A finned 0.25 kW three-phase motor drives conveyors and mixers through a gearbox. It needs a plate on its side for its electrical ratings.

- Seats: two flat bosses on the aluminium frame, 7 mm across and 61 mm apart along the shaft. Each has an M3 thread, 6.5 mm deep, for an M3 x 6 pan head screw with a 5.6 mm head.
- Cooling air flows between the fins behind the plate and must not be blocked. The highest fin runs from boss to boss, with its tip 0.5 mm below their faces.
- A thumb pressing with 20 N midway between the screws must not push the plate onto that fin.
- Room, from the midpoint between the bosses: 37 mm each way along the shaft, 30 mm each way across it.
- Data field: at least 50 x 40 mm, clear of the screw heads.
- Surroundings: washed-down halls at up to 40 °C. People wipe the motor by hand.
- Quantity: 10,000 a year, one per motor.

Two bosses carry the plate clear of the fins, so a flat blank is enough and the air channels behind it stay open. At 70 x 46 mm it leaves 55 x 46 mm between the screw heads for the data, and it ends 2 mm inside the room at each end.

The thickness follows from the thumb load. As a beam on its two screws, a 1.52 mm aluminium plate bends 20 x 61³ / (48 x 70,000 x 13.5) = 0.10 mm, well short of the fin 0.5 mm below. At 0.8 mm thick the same sum gives about 0.7 mm, so it could touch.

5052-H32 resists corrosion in wet halls without paint. At 10,000 a year the outline and both holes are stamped, and tumbling takes off the burrs. With the 2.5 mm corner radii, that leaves nothing sharp for a wiping hand.

The 3.4 mm holes give the M3 screws 0.2 mm of play all round. A 6 mm screw still has about 4.5 mm in the thread.

The part in CadQuery (millimetres):

```python
"""Rating plate."""

import cadquery as cq

CLEAR = {3: 3.4, 4: 4.5, 5: 5.5, 6: 6.6, 8: 9}
PLATE_SIZE = (70, 46, 1.52, 2.5)
PLATE_HOLES = 61

plate = (
    cq.Workplane("XY")
    .box(*PLATE_SIZE[:3], centered=(True, True, False))
    .edges("|Z")
    .fillet(PLATE_SIZE[3])
    .faces(">Z")
    .workplane(origin=(0, 0, 0))
    .rarray(PLATE_HOLES, 1, 2, 1)
    .hole(CLEAR[3])
)

result = plate
```
